Between a robot's wrist plate and its wafer fork, 5 mm apart, goes a part that lets the fork be levelled by 8 mrad in pitch and roll and then locked. With x forward from the wrist's axis, the plate is round in front with a 37 mm radius, and a 29 mm cap stands on the axis. Four M3 screws pass down into the plate at (26, ±18.5) and (4, ±31.5), and two from the clamp above end here at (56, ±27). Pins of 3 mm rise through at (22, ±25). A key must still reach two screws in the plate on a 22.5 mm radius, anywhere from 19° to 71° either side of x. The load is 0.5 kg at x = 242. Output is 200 a year.

Three points define a plane, so the seat stands on a fixed pivot and two set screws. The pivot is a 6 mm boss, 0.6 mm high, at x = 33. The M4 set screws go through the seat at (0, ±23). Turned together they change the pitch; turned against each other, the roll. The four screws from above then pull the seat down onto these points.

The rest of the underside stays 0.6 mm clear of the wrist plate, which is the room for tilting. The pins pass through 3.1 mm holes, so they do not hinder it. For pitch or roll alone 0.5 mm would be room enough, but not for 8 mrad of both at once: a rear corner, 39 mm behind the pivot and 32.5 mm to the side, sinks by 0.57 mm, while the boss, tipped on its edge, lifts the seat by only 0.03 mm. Over a 0.5 mm boss the corner would meet the plate 0.04 mm too early; over this one it stays 0.06 mm clear.

It is milled from 6061 plate in two set-ups, as the boss is underneath and the fork's face on top. The body is 80 x 75 mm and 4.4 mm thick. A round notch clears the cap by 0.5 mm, and two arc slots, 4 mm wide, let the key through.

CAD program (CadQuery, mm):

```python
"""Fork seat. Both set screws together set the fork's pitch, one against the other its roll; the four M3 screws into the wrist plate then draw the seat down on them and on the pivot."""

import math

import cadquery as cq

CLEAR = {2: 2.4, 3: 3.4, 4: 4.5, 5: 5.5, 6: 6.6}
WRIST_PCD = 45
WRIST_SLOT_SPAN = 52
WRIST_CAP_D = 29
SEAT_X, SEAT_W, SEAT_T, SEAT_CUT, CAP_NOTCH_R = (-6, 74), 75, 5, 5, WRIST_CAP_D / 2 + 0.5
PIVOT_AT, PIVOT_D, TILT_GAP, TILT_AT = (33, 0), 6, 0.6, (0, 23)  # the seat stands on a pivot and two set screws, which level the fork by 8 mrad each way; both ways at once, a rear corner sinks 0.57
HUB_BOLTS = ((26, 18.5), (4, 31.5))
FRONT_BOLT = (56, 27)
KEY_SLOT_W = 4
FORK_PIN_AT = (22, 25)
FORK_PIN_CLEAR = 3.1


def both_sides(*points):
    return [(x, side * y) for x, y in points for side in (1, -1)]


FORK_PINS = both_sides(FORK_PIN_AT)
HAND_HOLES = both_sides(*HUB_BOLTS)
FRONT_HOLES = both_sides(FRONT_BOLT)
TILT_HOLES = both_sides(TILT_AT)


def arc_slot(r, start, span, width):
    def at(radius, angle, along=0):
        a = math.radians(angle)
        return (
            radius * math.cos(a) - along * math.sin(a),
            radius * math.sin(a) + along * math.cos(a),
        )

    inner, outer = r - width / 2, r + width / 2
    middle, end = start + span / 2, start + span
    return (
        cq.Workplane("XY")
        .moveTo(*at(outer, start))
        .threePointArc(at(outer, middle), at(outer, end))
        .threePointArc(at(r, end, width / 2), at(inner, end))
        .threePointArc(at(inner, middle), at(inner, start))
        .threePointArc(at(r, start, -width / 2), at(outer, start))
        .close()
    )


WRIST_SLOT_AZ = [45 - WRIST_SLOT_SPAN / 2 + 90 * k for k in range(4)]
KEY_SLOT_AZ = (WRIST_SLOT_AZ[0], WRIST_SLOT_AZ[-1])

seat = (
    cq.Workplane("XY", origin=(SEAT_X[0], 0, TILT_GAP))
    .box(SEAT_X[1] - SEAT_X[0], SEAT_W, SEAT_T - TILT_GAP, centered=(False, True, False))
    .edges("|Z and >X").fillet(1)
    .edges("|Z and <X").chamfer(SEAT_CUT)
    .faces(">Z").workplane(origin=(0, 0, SEAT_T))
    .pushPoints([(-CAP_NOTCH_R, 0)])  # round the wrist cap
    .slot2D(4 * CAP_NOTCH_R, 2 * CAP_NOTCH_R)
    .cutThruAll()
    .pushPoints(TILT_HOLES).hole(4)
    .pushPoints(HAND_HOLES).hole(CLEAR[3])
    .pushPoints(FRONT_HOLES).hole(3)
    .pushPoints(FORK_PINS).hole(FORK_PIN_CLEAR)
)

pivot = cq.Workplane("XY").moveTo(*PIVOT_AT).circle(PIVOT_D / 2).extrude(TILT_GAP)
seat = seat.union(pivot)

# A key reaches the two front wrist screws through them at any heading; the other two lie open.
for start in KEY_SLOT_AZ:
    seat = seat.cut(arc_slot(WRIST_PCD / 2, start, WRIST_SLOT_SPAN, KEY_SLOT_W).extrude(SEAT_T))

result = seat
```
